Sliced meat drops into a loose pan, 325 × 296 mm and 99 mm high, and the pan stands in this open basin, which keeps it warm and catches spilt fat. The basin rests on two level rails, 372 mm long and 20 mm wide, 237 mm apart over their outer sides. They have M5 threads 12 mm in from those sides: one in the front rail, 15 mm from its left end, and two in the rear rail, 15 mm from the left end and 21 mm from the right. The pan's front stands 86 mm ahead of the front rail, and its left side 42 mm in from the rails' left end. Covers at that end reach 2 mm in from it and rise past the basin. Hot water steams 20 to 40 mm below. A cross member stands 20 mm behind the rear rail. A drip tray from behind lies on the basin's rear wall, 88 mm above the rails. Pan and meat weigh about 10 kg; 300 basins a year.

Steam below and fat above call for a closed floor and tight corners. The bath is a box of 1.5 mm stainless 304, laser cut and folded up on four sides, with its corner gaps welded shut. The only openings are three 5.5 mm holes for the screws into the rails. Hot fat would creep under bare screw heads and drip into the water, so the heads are bedded in food-grade silicone, and bedded afresh whenever the bath has been off.

It measures 370 × 362 mm, which leaves room to lift the pan out. At the back it stands 2 mm clear of the cross member. With no gap there it might not go in: a folded box and a welded frame can each be half a millimetre off or more, and the screw holes give only 0.25 mm. At the front it hangs 107 mm over the rail, and the 88 mm side walls keep that overhang stiff.

The walls are 88 mm high all round, because the rear one carries the drip tray. The pan stands about 12 mm above them, so it can be gripped by its rim.

CAD program (FreeCAD, mm):

```python
"""Bath.

x is to the right, y to the rear, z up. The rails' top is at z = 100, their outer sides at y = -303 and -66, their left end at x = -186.
"""

import math
import FreeCAD as App
import Part
from FreeCAD import Vector

SKIN = 1.5
BEND_RADIUS = {1: 1, 1.5: 1.5, 2: 2, 2.5: 2.5, 3: 4, 4: 5, 5: 6.5}
CLEAR = {3: 3.4, 4: 4.5, 5: 5.5, 6: 6.6, 8: 8.4}
FRONT = -303
BRIDGE_Y = (-46, 66)
RUNNER_Y = (FRONT, -66)
RUNNER_TOP = 100
BATH_X, BATH_Y, BATH_TOP = (-183, 187), (-410, BRIDGE_Y[0] - 2), 188  # 2 clear of the cross member, for the scatter of box and frame


def folded(across, span, u, z, t):
    """Sheet folded up at both ends of u, its thickness to the inside, extruded across "x" or "y" over the span."""
    r, s = BEND_RADIUS[t], setback(t)
    left, right, low = u[0] + s, u[1] - s, z[0] + s  # the centres of the bends
    k = math.sqrt(0.5)

    def at(a, b):
        return Vector(span[0], a, b) if across == "x" else Vector(a, span[0], b)

    def line(a, b):
        return Part.LineSegment(at(*a), at(*b)).toShape()

    def arc(a, b, c):
        return Part.Arc(at(*a), at(*b), at(*c)).toShape()

    profile = Part.Wire([
        line((u[0], z[1]), (u[0], low)),
        arc((u[0], low), (left - s * k, low - s * k), (left, z[0])),
        line((left, z[0]), (right, z[0])),
        arc((right, z[0]), (right + s * k, low - s * k), (u[1], low)),
        line((u[1], low), (u[1], z[1])),
        line((u[1], z[1]), (u[1] - t, z[1])),
        line((u[1] - t, z[1]), (u[1] - t, low)),
        arc((u[1] - t, low), (right + r * k, low - r * k), (right, z[0] + t)),
        line((right, z[0] + t), (left, z[0] + t)),
        arc((left, z[0] + t), (left - r * k, low - r * k), (u[0] + t, low)),
        line((u[0] + t, low), (u[0] + t, z[1])),
        line((u[0] + t, z[1]), (u[0], z[1])),
    ])
    length = span[1] - span[0]
    return Part.Face(profile).extrude(Vector(length, 0, 0) if across == "x" else Vector(0, length, 0))


def block(x, y, z):
    return Part.makeBox(x[1] - x[0], y[1] - y[0], z[1] - z[0], Vector(x[0], y[0], z[0]))


def setback(t):
    return BEND_RADIUS[t] + t


def inset(span, by):
    return (span[0] + by, span[1] - by)


def pan(x, y, z, t):
    """A folded box from its floor at z[0] to its rim at z[1]; the long walls reach across the corners, and the welds that fill the gaps there are not drawn."""
    s = setback(t)
    shape = folded("y", inset(y, s), x, z, t)
    others = [folded("x", inset(x, s), y, z, t)]
    for wall in ((y[0], y[0] + t), (y[1] - t, y[1])):
        others.append(block(inset(x, t / 2), wall, (z[0] + s + t, z[1])))
    return shape.multiFuse(others).removeSplitter()


def holes(shape, places, d, depth):
    for place in places:
        shape = shape.cut(Part.makeCylinder(d / 2, depth, place, Vector(0, 0, -1)))
    return shape


BATH_SCREWS = [Vector(x, y, RUNNER_TOP + SKIN) for x, y in ((-171, RUNNER_Y[0] + 12), (-171, RUNNER_Y[1] - 12), (165, RUNNER_Y[1] - 12))]  # their heads are bedded in food-grade silicone, which keeps the fat out of the water

bath = pan(BATH_X, BATH_Y, (RUNNER_TOP, BATH_TOP), SKIN)
bath = holes(bath, BATH_SCREWS, CLEAR[5], 3)

result = bath
Part.show(result)
```
